We need 20,000 stator frames a year for a 60 mm servo motor. The frame joins the front bracket to the rear housing, 45.5 mm apart, and takes the core's heat and 1.9 Nm.

Datum: front face; angles from the cable side, +X.

- Bracket spigot: 53 h6, 2 long. Rear housing spigot: 54 h6, 2 long.
- Core: 54.06 to 54.14 diameter, from 4 to 32, tight up to 80 °C. It has a tab 2.7 wide, reaching radius 28.1, at 105°.
- Four M3 tie screws pass at (±25.6, ±15.6).
- M5 mounting screws with 8.5 mm heads lie at (±24.75, ±24.75) and are reached from behind.
- Lead block on the face at x = 30: its rubber nose needs a 3.6 × 13.2 slot at 39.6, and its two M2 screws sit at 36.2, y = ±7.9.
- Earth terminal: M3 screw at radius 29.5, 61°, seated at 38.8; its 3.2 mm barrel points inward along 75°.

The outside stays within 60 mm square.

Nearly everything here runs straight through, so I saw the frame from a 6063-T6 extrusion that already has the cross outline and the tab's groove. An extrusion needs no draft, and aluminium conducts the core's heat well.

The bore is 54 H6. The smallest core is 0.041 mm tight cold, and aluminium outgrows steel by 0.036 mm at 80 °C, so it still grips. The frame is heated to go over the core. The first 4 mm are bored to 53 H6 for the bracket, which leaves a 0.5 mm shoulder as the core's stop. Both bores are finished in one holding, since they set the rotor's alignment.

The groove has 0.3 mm of play, so the tab backs up the grip without fighting it. Tie holes of 3.4 mm leave 1.3 mm to the bore. The milled earth pocket is 6 mm wide and leaves the thinnest wall, about 0.95 mm; it carries no screw load.

The model, in OpenSCAD:

```openscad
// Frame.

$fn = 96;
eps = 0.01;

FLANGE = 60;
HALF = FLANGE / 2;
FRAME_AT = 18;
HOUSING_AT = 63.5;
FLAT_W = 25;  // each face is flat in the middle and falls away to its edges
CROWN = 0.6;
TOP_TIP = 17.5;  // half widths of the arms, and the corner between them
SIDE_TIP = 19.4;
NOTCH = [21, 20.6];
NOTCH_R = 4;
TIP_R = 1.5;
LEAD_IN = 0.5;
TIE_X = 25.6;
TIE_Y = 15.6;
TAP_DRILL = 2.5;
CLEAR = 3.4;
DRILL_PAST = 1.5;
DRILL_POINT = 140;
FRONT_SPIGOT_D = 53;
CORE_D = 54;
CORE_AT = 22;
TEETH = 12;
TOOTH_ANGLE = 360 / TEETH;
STATOR_TURN = TOOTH_ANGLE / 2;  // the earth terminal lies between two coils, clear of their tails
TAB_ANGLE = 90;  // keys the core to a groove in the frame
TAB_W = 2.7;
TAB_H = 1.1;
TAB_PLAY = 0.3;
TAB_R = 0.4;
EARTH_R = 29.5;
EARTH_ANGLE = 61;
EARTH_AT = 56.8;
EARTH_POCKET = 6;
EARTH_TAP = 7.5;
LUG_ANGLE = 75;
POWER_AT = 56;
POWER_SCREWS = [-1.8, 7.9];
POWER_ROW = 1.6;
POWER_LEADS = 4;
POWER_PITCH = 3.2;
POWER_D = 2;
POWER_WALL = 0.8;

length = HOUSING_AT - FRAME_AT;
shoulder = CORE_AT - FRAME_AT;

function polar(radius, angle) = radius * [cos(angle), sin(angle)];

// The outlets' face: its X runs toward the shaft, its Z out of the motor.
module side(x, z) {
    translate([x, 0, z]) rotate([0, 90, 0]) children();
}

// A section to revolve about Z, from [diameter, z] corners.
module half_section(points) {
    polygon([for (p = points) [p[0] / 2, p[1]]]);
}

// The body's section: a square whose corners are relieved for the mounting screws.
module outline() {
    quarter = [
        [HALF, FLAT_W / 2],
        [HALF - CROWN, SIDE_TIP],
        NOTCH,
        [TOP_TIP, HALF - CROWN],
        [FLAT_W / 2, HALF]
    ];
    lower = concat(quarter, [for (i = [len(quarter) - 1 : -1 : 0]) [-quarter[i][0], quarter[i][1]]]);
    offset(r = TIP_R) offset(delta = -TIP_R)
        offset(r = -NOTCH_R) offset(delta = NOTCH_R)
            polygon(concat(lower, [for (p = lower) -p]));
}

function point_of(d) = d / 2 / tan(DRILL_POINT / 2);

// A blind thread below z = 0, with the tap drill's run-on and point.
module tapped_hole(size, core, depth) {
    end = -depth - DRILL_PAST;
    rotate_extrude()
        half_section([
            [0, eps], [size, eps], [size, -depth], [core, -depth],
            [core, end], [0, end - point_of(core)]
        ]);
}

// The opening in the body under the power outlet.
module window() {
    across = POWER_D + 2 * POWER_WALL;
    span = (POWER_LEADS - 1) * POWER_PITCH;
    hull()
        for (y = [-span / 2, span / 2])
            translate([0, y]) circle(d = across);
}

// The groove for the tab on the back of one tooth; from the axis outward.
module core_groove() {
    width = TAB_W + TAB_PLAY;
    rotate(STATOR_TURN + TAB_ANGLE)
        offset(r = TAB_R) offset(delta = -TAB_R)
            translate([0, -width / 2])
                square([CORE_D / 2 + TAB_H + TAB_PLAY, width]);
}

EARTH = polar(EARTH_R, EARTH_ANGLE);

// A point that far from the earth screw, along its terminal.
function from_earth(distance) = EARTH - polar(distance, LUG_ANGLE);

module earth_pocket() {
    hull()
        for (distance = [0, EARTH_POCKET])
            translate(from_earth(distance)) circle(d = EARTH_POCKET);
}

module bore() {
    rotate_extrude($fn = 288)
        half_section([
            [0, -eps],
            [FRONT_SPIGOT_D + 2 * LEAD_IN, -eps],
            [FRONT_SPIGOT_D + 2 * LEAD_IN, 0],
            [FRONT_SPIGOT_D, LEAD_IN],
            [FRONT_SPIGOT_D, shoulder],
            [CORE_D, shoulder],
            [CORE_D, length - LEAD_IN],
            [CORE_D + 2 * LEAD_IN, length],
            [CORE_D + 2 * LEAD_IN, length + eps],
            [0, length + eps]
        ]);
}

difference() {
    linear_extrude(length) outline();

    bore();

    for (x = [-TIE_X, TIE_X], y = [-TIE_Y, TIE_Y])
        translate([x, y, -eps]) cylinder(d = CLEAR, h = length + 2 * eps);

    translate([0, 0, -eps]) linear_extrude(length + 2 * eps) core_groove();

    // Pocket and thread for the earth terminal
    translate([0, 0, EARTH_AT - FRAME_AT])
        linear_extrude(HOUSING_AT - EARTH_AT + eps) earth_pocket();
    translate([EARTH[0], EARTH[1], EARTH_AT - FRAME_AT])
        tapped_hole(3, TAP_DRILL, EARTH_TAP);

    // Window and threads for the power outlet
    side(HALF, POWER_AT + POWER_ROW - FRAME_AT)
        translate([0, 0, -7]) linear_extrude(7 + eps) window();
    side(HALF, POWER_AT + POWER_SCREWS[0] - FRAME_AT)
        for (y = [-POWER_SCREWS[1], POWER_SCREWS[1]])
            translate([0, y, -7]) cylinder(d = 2, h = 7 + eps);
}
```
